This part carries a laser scanner above the computer of a classroom robot car. Taking the front left of the four M2.5 posts that hold it up as origin, with x rearward and y to the right, the others stand at (0, 58), (86, 0) and (86, 58) mm; the scanner's own M2.5 posts stand on top at (5.5, -6), (5.5, 50), (75.5, 2) and (75.5, 42), and a cooling fan fills x 24 to 64 and y 21.5 to 61.5, rising 6.3 mm above the lower posts' tops. Somebody may lean on the scanner with 100 N at (33.5, 22); 2,000 are needed a year.

The fan rises past this level, so the plate has to go round it. An opening 44.5 mm long, cut in from the right edge, clears the fan by at least 2 mm and lets it draw air from above. What is left is a C: two limbs, 25 and 29.5 mm wide, joined by a 34.5 mm strip on the left.

That shape suits the load. Both pairs of scanner posts stand on the limbs, each within 20 mm of a post below. The rear limb spans 58 mm between its posts: its two scanner posts, 20 N each, give at most about 240 N mm, or 14 MPa past the hole. The front limb sees much the same. So 2 mm aluminium is ample, without folds or ribs.

The plate is laser-cut, with 2.8 mm holes for the M2.5 screws and R1 corners, then deburred and anodised black.

The part in build123d (millimetres):

```python
"""Deck. The brief's origin, the front left lower post, is at (22, -22) here; z = 0 is the underside."""

from build123d import *

SIDES = (-1, 1)  # left, right
CLEAR = {2: 2.3, 2.5: 2.8, 3: 3.3}  # holes for screws
SHEET = 2
COMPUTER_POSTS = [(x, y) for x in (22, 108) for y in (-22, 36)]
DECK_X, DECK_Y, DECK_NOTCH_X, DECK_NOTCH_Y = (18.5, 117.5), 39.5, (43.5, 88), -5
LIDAR_X = 55.5
LIDAR_HOLES = [(x, s * y) for x, y in ((-28, 28), (42, 20)) for s in SIDES]  # from the head's axis


def outline(points):
    """A face through corners (x, y) or (x, y, radius)."""
    face = Face(Wire.make_polygon([p[:2] for p in points]))
    for x, y, r in (p for p in points if len(p) == 3):
        face = face.fillet_2d(r, [face.vertices().sort_by_distance((x, y, 0))[0]])
    return face if face.normal_at().Z > 0 else -face


def deck_plan():
    (front, back), (a, b) = DECK_X, DECK_NOTCH_X
    with BuildSketch() as plan:
        add(outline([(front, -DECK_Y, 1), (back, -DECK_Y, 1), (back, DECK_Y + 0.5, 1), (b, DECK_Y + 0.5, 1), (b, DECK_NOTCH_Y, 1), (a, DECK_NOTCH_Y, 1), (a, DECK_Y + 0.5, 1), (front, DECK_Y + 0.5, 1)]))
        with Locations(COMPUTER_POSTS + [(LIDAR_X + x, y) for x, y in LIDAR_HOLES]):
            Circle(CLEAR[2.5] / 2, mode=Mode.SUBTRACT)
    return plan.sketch


with BuildPart() as deck:
    extrude(deck_plan(), SHEET)

result = deck.part
```
